The slide of an injection mould runs on two replaceable bearing plates let into the core plate. Datum: centre of the recess floor, x along the slide's travel.

- Recess 50 x 50 mm, corner radius 6. The slide's underside passes 5 mm above its floor.
- M5 threads in the floor at x ±15.
- The slide is nitrided steel of 58 HRC. It moves 5 mm out and back each cycle, and presses on each plate with 6 kN when locked.
- Grease can only come down a 13 mm hole in the slide, which opens about 9 mm to one side of the plate's centre, at x 1 with the slide in and x -4 with it out.
- Up to 90 °C, greased once a shift.
- The height is adjusted when the mould is fitted.
- 40 a year.

Against a hard slide the plate should be the softer partner and the one that wears. Aluminium bronze does that and survives thin grease. The plate is milled to 49.8 mm square, then ground to 5 mm, and the same grinding sets the slide's play.

Countersunk holes, 12 mm across at the face, let the M5 heads sit below the running surface. With the slide's hole taken off too, about 1,700 mm² bears: 6,000 N / 1,700 mm² = 3.5 MPa.

Three grooves, 3 mm wide and 0.5 mm deep, cross at the centre. The one across the travel passes under the slide's grease hole and feeds the two diagonals. All end about 4 mm short of the edges, so the grease stays in.

The model, in FreeCAD:

```python
"""Wear plate."""

import FreeCAD as App
import Part
from FreeCAD import Vector

METRIC = {5: (0.8, 4.2, 5.5, 10), 6: (1, 5, 6.6, 11), 8: (1.25, 6.8, 9, 14), 12: (1.75, 10.2, 13.5, 20), 16: (2, 14, 17.5, 26)}
GROOVE_W, GROOVE_DEPTH = 3, 0.5  # for grease, in the flat running faces
WEAR_SIZE = 50
WEAR_T = 5
SMALL_R = 6
WEAR_SCREWS = [(-15, 0), (15, 0)]
WEAR_GROOVES = [((-u, -19), (u, 19)) for u in (-19, 0, 19)]  # greased through the 13 mm hole in the slide


def prism(centre, width, length, radius, z, height):
    x, y = centre
    body = Part.makeBox(width, length, height, Vector(x - width / 2, y - length / 2, z))
    corners = [e for e in body.Edges if abs(e.CenterOfMass.z - (z + height / 2)) < 1e-6]
    return body.makeFillet(radius, corners)


def grease_groove(z, start, end):
    start = Vector(*start, z - GROOVE_DEPTH)
    end = Vector(*end, z - GROOVE_DEPTH)
    along = (end - start).normalize() * (GROOVE_W / 2)
    side = Vector(-along.y, along.x, 0)
    outline = Part.Wire([
        Part.LineSegment(start - side, end - side).toShape(),
        Part.Arc(end - side, end + along, end + side).toShape(),
        Part.LineSegment(end + side, start + side).toShape(),
        Part.Arc(start + side, start - along, start - side).toShape(),
    ])
    return Part.Face(outline).extrude(Vector(0, 0, 2 * GROOVE_DEPTH))


WEAR_OUTLINE = ((0, 0), WEAR_SIZE - 0.2, WEAR_SIZE - 0.2, SMALL_R)
COUNTERSINK = 12

plate = prism(*WEAR_OUTLINE, 0, WEAR_T)

hole_r = METRIC[5][2] / 2
sink_depth = COUNTERSINK / 2 - hole_r  # 90 degrees
for x, y in WEAR_SCREWS:
    plate = plate.cut(Part.makeCylinder(hole_r, WEAR_T, Vector(x, y, 0)))
    plate = plate.cut(Part.makeCone(hole_r, COUNTERSINK / 2, sink_depth, Vector(x, y, WEAR_T - sink_depth)))

for start, end in WEAR_GROOVES:
    plate = plate.cut(grease_groove(WEAR_T, start, end))

result = plate.removeSplitter()
Part.show(result)
```
